On the back of a robot's base, a small open-topped box houses the battery that keeps the position encoders alive, and it needs a lid that a fitter can remove for a battery change. Taking one corner of the box as datum, its rim measures 60 × 142 mm, with that corner cut off 12 mm along the short side and 10 mm along the long one. The opening inside is about 51 mm wide. Two M4 screws pass down through the box at (18, 6) and (46, 136) and hold box and lid together. The lid must keep out falling chips and dust in a workshop. We make 2,000 a year.

A flat sheet is enough, because the box already gives the height and the screws already run through it. The lid follows the rim's outline, including the cut corner, so it can go on only one way round. All corners have a 4 mm radius.

Only two screws hold it, near opposite corners, so the sheet itself must keep the long edges down. I use 2 mm DC01 steel, which stays flat over the 51 mm opening without a folded rim. The holes are 4.5 mm for the M4 screws.

The laser cuts outline and holes in one pass, with no other tooling. Tumbling takes off the edges and paint protects the steel.

The part in CadQuery (millimetres):

```python
"""Battery lid.

x runs along the short side and y along the long one, both counted from the robot's upright turning axis.
The brief's datum, the corner that is cut off, lies at (204, -57). The underside is at z = 0.
"""

import cadquery as cq

CLEAR = {3: 3.4, 4: 4.5, 5: 5.5, 6: 6.6, 8: 9, 10: 11, 12: 13.5, 14: 15.5}
BATTERY_BOX = [(204, -47), (216, -57), (264, -57), (264, 85), (204, 85)]
BATTERY_BOX_R = 4
BATTERY_BOX_SCREWS = [(222, -51), (250, 79)]
LID_T = 2

size = 4

cover = (
    cq.Workplane("XY")
    .polyline(BATTERY_BOX)
    .close()
    .extrude(LID_T)
    .edges("|Z")
    .fillet(BATTERY_BOX_R)
    .faces(">Z")
    .workplane(origin=(0, 0, 0))
    .pushPoints(BATTERY_BOX_SCREWS)
    .hole(CLEAR[size])
)

result = cover
```
